- Frame of a one-handed bar clamp, with jaw and handle; dusty workshops; 300,000 a year.
- Datum: bar axis, mid-housing. X rearward, Y to pads, Z to cover; mm.
- Bar: 15×5, faces channelled 9×0.7, slides along X. Its rivet, heads 5.25×1.8, stops at X 22.
- Pad: grips a 31×15.5×2.6 flange, 3 behind its face at X −52; tip Y 69.5, leaning in 1.4°.
- Cover: octagon 65×38 at Z 10; 6 mm bosses to Z 0 at (−25,−13), (−23.5,13), (20,±13); 2.9 screws from behind.
- Trigger: 17.7 wide, 4×24 pin at (−5.5,−10.5); rests on line (−10.5,−3)–(−23,−23), stops at (4,−100).
- Drive plate: 19×4, front X 0.5, rocks at Y 10; 19 mm spring seats at X 17.
- Release lever: 14×3, held at (−38,22), squared at Y −10; 5 mm spring seats at (−28,13).
- Loads: 600 N at pad and lever; palm 250 N at (28.5,−65).

Jaw, lever hook, housing and handle carry the load together, so I make them one injection moulding in PA6-GF30, with no seam between them. It parts on the bar's middle plane, and its housing is open to the cover so that the drive goes in sideways.

Two slides form the bar's slots, with 0.2 mm play a side; the rear slot has tongues that run in the bar's channels. The front slide also forms the brake spring's pocket, and the rear one the seats for the rivet heads.

The jaw is a 3 mm web with a 12 mm wide rim and slanting ribs, which gives depth without thick plastic. The handle is a T: a 17.5 mm wide spine for the palm and a 3.5 mm fin that enters the trigger and stops it. The spine flares where it joins the housing, because the palm's load bends it most there. Pockets from the far side core the flare. The core in the housing's lower rear corner, which carries the handle, is round, to spare it sharp corners.

The part in FreeCAD (millimetres):

```python
"""Body."""

import math

import FreeCAD as App
import Part
from FreeCAD import Vector

CAPACITY = 150
THROAT = 62
OPENING = 35
DRAFT = 1
SLIDE_DRAFT = 0.5
BAR_H = 15
BAR_T = 5
BAR_R = 1.5
CHANNEL_DEPTH, CHANNEL_W, CHANNEL_R = 0.7, 10, 2
JAW_HOLE_PITCH = 280
STOP_D = 3
STOP_HEAD_D = 5.25
STOP_HEAD_H = 1.8
STOP_PITCH = 236
BAR_WEB = BAR_T - 2 * CHANNEL_DEPTH
GUIDE_PLAY = 0.2
RELIEF_H, RELIEF_W = 11.5, 15  # lets the rear stop pin in to its seat, and cores the housing's rear wall
PAD_H = 35.5
PAD_Y = BAR_H / 2 + THROAT - PAD_H / 2
PAD_FLOOR = 3
TOE_IN = 1.4  # each pad leans in at its tip, so that play and flex bring the two parallel under load
FLANGE_T, FLANGE_H, FLANGE_W = 2.6, 31, 15.5
JAW_W, JAW_WEB, JAW_EDGE, BAY_R = 12, 3, 0.9, 1.2
END_FACE = 34
HOUSING_L, HOUSING_H, HOUSING_W, CORNER_L, CORNER_H = 65, 38, 20, 8.5, 7.5
FRONT, REAR = -HOUSING_L / 2, HOUSING_L / 2
CHIN = [(FRONT, -13), (-26, -HOUSING_H / 2)]  # stands out under the cover
HOUSING = [(REAR, HOUSING_H / 2 - CORNER_H), (REAR - CORNER_L, HOUSING_H / 2),
           (FRONT + CORNER_L, HOUSING_H / 2), (FRONT, HOUSING_H / 2 - CORNER_H), *CHIN,
           (REAR - CORNER_L, -HOUSING_H / 2), (REAR, CORNER_H - HOUSING_H / 2)]
WALL, END_WALL = 2.5, 4.5
FIELD_H, FIELD_RISE, FIELD_SLOPE = 29, 3, 60  # the raised oval
FAR_FIELD_END = 19  # on the far side it ends with the room
FIXINGS = [(-25, -13), (-23.5, 13), (20, -13), (20, 13)]
BOSS_D, BOSS_FOOT, HEAD_SEAT = 6, 0, -3  # the cover's bosses and the screws' heads sit in sockets
FIXING_CLEAR = 3.2
BODY_FACE = -52
HOOK_X = -38
BODY_JAW = [(-47.5, 38.5), (-47.5, 65), (-40, 65, 6), (-11, 54.5, 6), (REAR, 12.5, 4), (REAR, 8), (FRONT, 8),
            (FRONT, 26, 2.7), (HOOK_X, 26, 2.5), (HOOK_X, 20.5, 1.5), (-42.5, 20.5, 3), (-44, 24, 3), (-44, 28, 6),
            (-42.5, 33, 6), (-42, 38.5)]
LUG_Y, LUG_L, LUG_H, LUG_W = -10, 5, 3, 8  # stops the release lever when it stands square
BODY_BAYS = [[(-45, 40.5), (-45, 62.5), (-40.5, 62.5), (-13.5, 52.5)],
             [(-38.5, 40.5), (-11.5, 51), (-0.5, 40.5), (-28.5, 25), (-30, 30, 4), (-38, 33, 2)],
             [(-33, 19.5), (1, 39), (22, 19.5, 1.1)]]
SPINE = [(13.5, -12, 1.8), (13, -32.5, 3), (22, -49.5, 10), (25, -56.5, 10), (18.3, -101, 1.8), (23.5, -101, 1.8),
         (31, -51, 12), (25, -20.5, 8), (29, -12, 1.8)]
SPINE_W, SPINE_EDGE = 17.5, 1.5
FIN = [(16, -27.5), (-3.5, -27.5, 3), (-3.5, -40, 3), (11.5, -55.5, 12), (9.5, -81.5, 25), (4.5, -93.5, 25),
       (3.5, -104.5, 3), (21, -99), (26.5, -54), (16, -33)]
FIN_W, FIN_BLEND = 3.5, 1.5
PANEL, PANEL_DEPTH = [(18.5, -24.5), (16.5, -32), (23.5, -47), (28, -47.5), (22.5, -24.5)], 0.4
CORING = [[(17.3, -19.3), (16.5, -29.5), (22, -29.5, 2), (20.5, -19.3)],
          [(16.3, -32), (21.5, -41), (25, -41), (23, -32)],
          [(22.5, -43.5), (26.3, -55), (28.3, -55), (26.5, -43.5)]]
CORING_FLOOR = 3
HOOK_CORES, HOOK_CORE_D = [(-40.3, 28.3), (-34, 29)], 2  # two pins core the middle of the hook's root
CORNER_CORING = [(21, 8), (30, 8), (30, 10.5), (26.5, 14)]  # the housing's upper rear corner, from both sides
CORNER_CORE, CORNER_CORE_D = (26.5, -10), 4  # the lower one carries the handle, so its core is round
CORNER_WEB = 5.5
SHOULDER = [(-10.5, -3), (-23, -23)]  # the trigger lies against this line at rest
PIVOT, PIVOT_D, PIVOT_L = (-5.5, -10.5), 4, 24  # ISO 2338 pin
PIVOT_BOSS_D = 8
PIVOT_BOSS_FACE = 9
PLATE_X = 0.5
PLATE_T = 4
PLATE_W = 19
RIB_Y = 10
LEVER_T = 3
SEAT_X, BRAKE_Y, BRAKE_SEAT = 17, 13, -28
DRIVE_SPRING = dict(wire=1.2, outer=19, active_coils=2, free_length=25,
                    fitted_length=SEAT_X - PLATE_X - PLATE_T)
BRAKE_SPRING = dict(wire=0.8, outer=5, active_coils=4, free_length=9.5, fitted_length=7.4)
CEILING, POCKET_X, POCKET_Y = HOUSING_H / 2 - WALL, 13, DRIVE_SPRING["outer"] / 2
RAIL_W, RAIL_Z = 2, -PLATE_W / 2 - 0.15
DRIVE_ROOM = [(FRONT + END_WALL, -8, 0.4), (FRONT + END_WALL, 8, 0.4), (-18, 8), (-18, CEILING), (PLATE_X - 4, CEILING),
              (PLATE_X - 3, 8.5), (PLATE_X, 8.5), (PLATE_X, RIB_Y), (PLATE_X - 1, CEILING), (POCKET_X, CEILING),
              (POCKET_X, POCKET_Y), (SEAT_X, POCKET_Y), (SEAT_X, -POCKET_Y), (POCKET_X, -POCKET_Y), (POCKET_X - 0.5, -23),
              SHOULDER[1], (-18, -15), (-18, -8)]
JAW_X = BODY_FACE - OPENING - END_FACE
BAR_X = JAW_X + JAW_HOLE_PITCH / 2
STOP_X = BAR_X + STOP_PITCH / 2 + OPENING - CAPACITY


def outline(points, radius, z, inset=0):
    """A closed side view at height z, with its sides moved in by inset.

    A corner is (x, y), rounded by radius, or (x, y, its own radius).
    """
    corners = [Vector(p[0], p[1], 0) for p in points]
    radii = [p[2] if len(p) > 2 else radius for p in points]
    ahead = corners[1:] + corners[:1]
    inside = 1 if sum(a.cross(b).z for a, b in zip(corners, ahead)) > 0 else -1
    arcs = []
    for i, (corner, following, r) in enumerate(zip(corners, ahead, radii)):
        way_in = (corner - corners[i - 1]).normalize()
        way_out = (following - corner).normalize()
        first = Vector(-way_in.y, way_in.x, 0) * inside
        last = Vector(-way_out.y, way_out.x, 0) * inside
        middle = (first + last).normalize()
        bend = inside if way_in.cross(way_out).z > 0 else -inside  # 1 where the corner stands out
        centre = corner + middle * (bend * r / middle.dot(first)) + Vector(0, 0, z)
        arcs.append([centre - normal * (bend * r - inset) for normal in (first, middle, last)])
    edges = []
    position = arcs[-1][2]
    for start, middle, end in arcs:
        edges.append(Part.LineSegment(position, start).toShape())
        edges.append(Part.Arc(start, middle, end).toShape())
        position = end
    return Part.Wire(edges)


def drafted(points, start, end, angle=DRAFT, radius=0, edge=0):
    """The side view drawn from Z = start to end, narrowing as it goes; edge rounds the narrow end."""
    inset = abs(end - start) * math.tan(math.radians(angle))
    part = Part.makeLoft([outline(points, radius, start), outline(points, radius, end, inset)], True, True)
    if edge:
        faces = sorted(part.Faces, key=lambda face: face.CenterOfMass.z)
        narrow_end = faces[-1] if end > start else faces[0]
        part = part.makeFillet(edge, narrow_end.Edges)
    return part


def rectangle(width, height, at=(0, 0)):
    x, y = at
    return [(x - width / 2, y - height / 2), (x + width / 2, y - height / 2),
            (x + width / 2, y + height / 2), (x - width / 2, y + height / 2)]


def disc(d, at, start, end, angle=SLIDE_DRAFT):
    """A round core from Z = start to end, narrowing as it goes."""
    length = abs(end - start)
    end_radius = d / 2 - length * math.tan(math.radians(angle))
    way = Vector(0, 0, 1 if end > start else -1)
    return Part.makeCone(d / 2, end_radius, length, Vector(at[0], at[1], start), way)


def with_mirror_image(half):
    """Joins a half to its mirror image across the parting."""
    return half.fuse(half.mirror(Vector(0, 0, 0), Vector(0, 0, 1))).removeSplitter()


def seam(one, other):
    """Joins two parts and selects the edges along which they meet."""
    def on_both(edge):
        middle = Part.Vertex(edge.discretize(3)[1])
        return all(part.distToShape(middle)[0] < 1e-3 for part in (one, other))

    joined = one.fuse(other).removeSplitter()
    return joined, [edge for edge in joined.Edges if on_both(edge)]


def passage(width, height, radius, start, end):
    """A hole along X that a slide forms; it widens from start to end."""
    hole = drafted(rectangle(width, height), start, end, -SLIDE_DRAFT, radius)
    return hole.rotated(Vector(0, 0, 0), Vector(0, 1, 0), 90)


def bar_slot(start, end, play):
    return passage(BAR_T + 2 * play, BAR_H + 2 * play, BAR_R, start, end)


def ribbed_jaw(rim, bays, face_x):
    """A jaw with bays between its ribs on both sides, and the flange for its pad."""
    jaw = drafted(rim, 0, JAW_W / 2, radius=1.2, edge=JAW_EDGE)
    for bay in bays:
        jaw = jaw.cut(drafted(bay, JAW_W / 2, JAW_WEB / 2, radius=BAY_R, edge=0.9))
    top = max(jaw.Faces, key=lambda face: face.CenterOfMass.z)
    rim_wire = top.OuterWire
    mouths = [edge for wire in top.Wires if not wire.isSame(rim_wire) for edge in wire.Edges]
    jaw = jaw.makeFillet(0.5, mouths)
    # the flange leans about the pad's tip
    flange = drafted(rectangle(FLANGE_T, FLANGE_H, (PAD_FLOOR + FLANGE_T / 2, -PAD_H / 2)),
                     0, FLANGE_W / 2, radius=0.6, edge=0.4)
    flange = flange.rotated(Vector(0, 0, 0), Vector(0, 0, 1), TOE_IN)
    flange = flange.translated(Vector(face_x, PAD_Y + PAD_H / 2, 0))
    return with_mirror_image(jaw.fuse(flange).removeSplitter())


def far_crown(wall=0):
    """All that lies within the housing's far face and its raised oval field, or a wall further in."""
    floor = wall - HOUSING_W / 2 - WALL
    shrink = wall * math.tan(math.radians(45 - FIELD_SLOPE / 2))

    def oval(z, inset):
        r = FIELD_H / 2 - inset
        right = FAR_FIELD_END - FIELD_H / 2
        left = FAR_FIELD_END - 2 * HOUSING_L + FIELD_H / 2
        return Part.Wire([
            Part.LineSegment(Vector(left, r, z), Vector(right, r, z)).toShape(),
            Part.Arc(Vector(right, r, z), Vector(right + r, 0, z), Vector(right, -r, z)).toShape(),
            Part.LineSegment(Vector(right, -r, z), Vector(left, -r, z)).toShape(),
            Part.Arc(Vector(left, -r, z), Vector(left - r, 0, z), Vector(left, r, z)).toShape(),
        ])

    slope = FIELD_RISE * math.tan(math.radians(FIELD_SLOPE))
    field = Part.makeLoft([oval(floor, shrink), oval(floor - FIELD_RISE, shrink + slope)], True, True)
    crest = min(field.Faces, key=lambda face: face.CenterOfMass.z)
    field = field.makeFillet(5 - wall, crest.Edges)
    block = Part.makeBox(4 * HOUSING_L, 2 * HOUSING_H, 2 * HOUSING_W,
                         Vector(-2 * HOUSING_L, -HOUSING_H, floor))
    if wall:
        return block.fuse(field).removeSplitter()
    crown, foot = seam(block, field)
    return crown.makeFillet(3, foot)


def housing_room():
    """The room for the drive, open to the cover."""
    floor = -HOUSING_W / 2
    bottom, top = floor - 2 * FIELD_RISE, -floor + 1
    slope = math.tan(math.radians(DRAFT))
    rail = rectangle(SEAT_X + 2, RAIL_W, (PLATE_X - 1 + (SEAT_X + 2) / 2, 0))
    room = Part.makeLoft([outline(DRIVE_ROOM, 1, bottom, (floor - bottom) * slope),
                          outline(DRIVE_ROOM, 1, top, (floor - top) * slope)], True, True)
    room = room.common(far_crown(WALL))
    room = room.cut(disc(PIVOT_BOSS_D, PIVOT, -PIVOT_BOSS_FACE, -HOUSING_W, -DRAFT))
    room = room.cut(drafted(rail, RAIL_Z, -HOUSING_W, -DRAFT, radius=0.5))
    return room.fuse(disc(PIVOT_D + 0.2, PIVOT, 1 - PIVOT_BOSS_FACE, -PIVOT_L / 2 - 0.3))


def far_coring():
    """The pockets that reach from the far side across the parting."""
    pockets = [drafted(pocket, -SPINE_W / 2, SPINE_W / 2 - CORING_FLOOR, SLIDE_DRAFT, radius=0.8)
               for pocket in CORING]
    pockets += [disc(HOOK_CORE_D, spot, -JAW_W / 2, JAW_W / 2 - CORING_FLOOR) for spot in HOOK_CORES]
    return pockets


def body_slots(reach=HOUSING_L):
    """What the front and the rear slide take out."""
    front = bar_slot(FRONT + END_WALL + 0.5, -reach, GUIDE_PLAY)
    brake = disc(BRAKE_SPRING["outer"] + 0.5, (0, BRAKE_Y), BRAKE_SEAT, -reach, -SLIDE_DRAFT)
    brake = brake.rotated(Vector(0, 0, 0), Vector(0, 1, 0), 90)
    rear = bar_slot(SEAT_X - 0.5, reach, GUIDE_PLAY)
    tongue = passage(BAR_T, CHANNEL_W - 2, CHANNEL_R, STOP_X, SEAT_X - 1)
    for way in (-1, 1):  # tongues in the channels
        rear = rear.cut(tongue.translated(Vector(0, 0, way * (BAR_T - CHANNEL_DEPTH + GUIDE_PLAY))))
    rear = rear.fuse(passage(RELIEF_W, RELIEF_H, 2, STOP_X - 1, reach))
    rear = rear.fuse(make_stop_pin().translated(Vector(STOP_X, 0, BAR_WEB / 2)))  # a seat for each head of the pin
    return [front, brake, rear]


def handle():
    """A spine for the palm, and a fin that the trigger's channel closes over."""
    spine = drafted(SPINE, 0, SPINE_W / 2, edge=SPINE_EDGE)
    fin = drafted(FIN, 0, FIN_W / 2, radius=1, edge=0.8)
    grip, root = seam(spine, fin)
    root = [edge for edge in root if abs(edge.CenterOfMass.z - FIN_W / 2) < 0.01]
    grip = with_mirror_image(grip.makeFillet(FIN_BLEND, root))
    return grip.cut(drafted(PANEL, SPINE_W / 2, SPINE_W / 2 - PANEL_DEPTH, 30, radius=1.2))


def make_stop_pin():
    """A solid rivet as set, with a head on each side of the bar's web."""
    dome_r = (STOP_HEAD_H ** 2 + (STOP_HEAD_D / 2) ** 2) / (2 * STOP_HEAD_H)
    on_dome = Vector(STOP_D / 2, 0, STOP_HEAD_H - dome_r + math.sqrt(dome_r ** 2 - (STOP_D / 2) ** 2))
    top = Vector(0, 0, STOP_HEAD_H)
    rim = Vector(STOP_HEAD_D / 2, 0, 0)
    sides = Part.makePolygon([top, Vector(0, 0, -BAR_WEB / 2), Vector(STOP_D / 2, 0, -BAR_WEB / 2),
                              Vector(STOP_D / 2, 0, 0), rim])
    dome = Part.Arc(rim, on_dome, top).toShape()
    half = Part.Face(Part.Wire(sides.Edges + [dome])).revolve(Vector(0, 0, 0), Vector(0, 0, 1), 360)
    return half.fuse(half.mirror(Vector(0, 0, -BAR_WEB / 2), Vector(0, 0, 1)))


lug = drafted(rectangle(LUG_L, LUG_H, (HOOK_X + LEVER_T + LUG_L / 2, LUG_Y)), 0, LUG_W / 2, radius=0.6)
housing = drafted(HOUSING, 0, -HOUSING_W, radius=1.5).common(far_crown())
housing = housing.fuse(drafted(HOUSING, 0, HOUSING_W / 2, radius=1.5)).removeSplitter()
body, handle_root = seam(housing, handle())
body = body.makeFillet(1, handle_root)
body = body.fuse(ribbed_jaw(BODY_JAW, BODY_BAYS, BODY_FACE)).removeSplitter()
body = body.fuse(with_mirror_image(lug)).removeSplitter()

corners = []
for way in (-1, 1):
    corners.append(drafted(CORNER_CORING, way * CORNER_WEB / 2, way * HOUSING_W, -SLIDE_DRAFT, radius=0.8))
    corners.append(disc(CORNER_CORE_D, CORNER_CORE, way * CORNER_WEB / 2, way * HOUSING_W, -SLIDE_DRAFT))
sockets = [disc(BOSS_D + 0.2, spot, floor, mouth, -SLIDE_DRAFT)
           for spot in FIXINGS for floor, mouth in ((BOSS_FOOT, HOUSING_W), (HEAD_SEAT, -HOUSING_W))]
holes = [Part.makeCylinder(FIXING_CLEAR / 2, HOUSING_W, Vector(x, y, -HOUSING_W)) for x, y in FIXINGS]
for core in [housing_room(), *far_coring(), *corners, *body_slots(), *sockets, *holes]:
    body = body.cut(core)

result = body.removeSplitter()
Part.show(result)
```
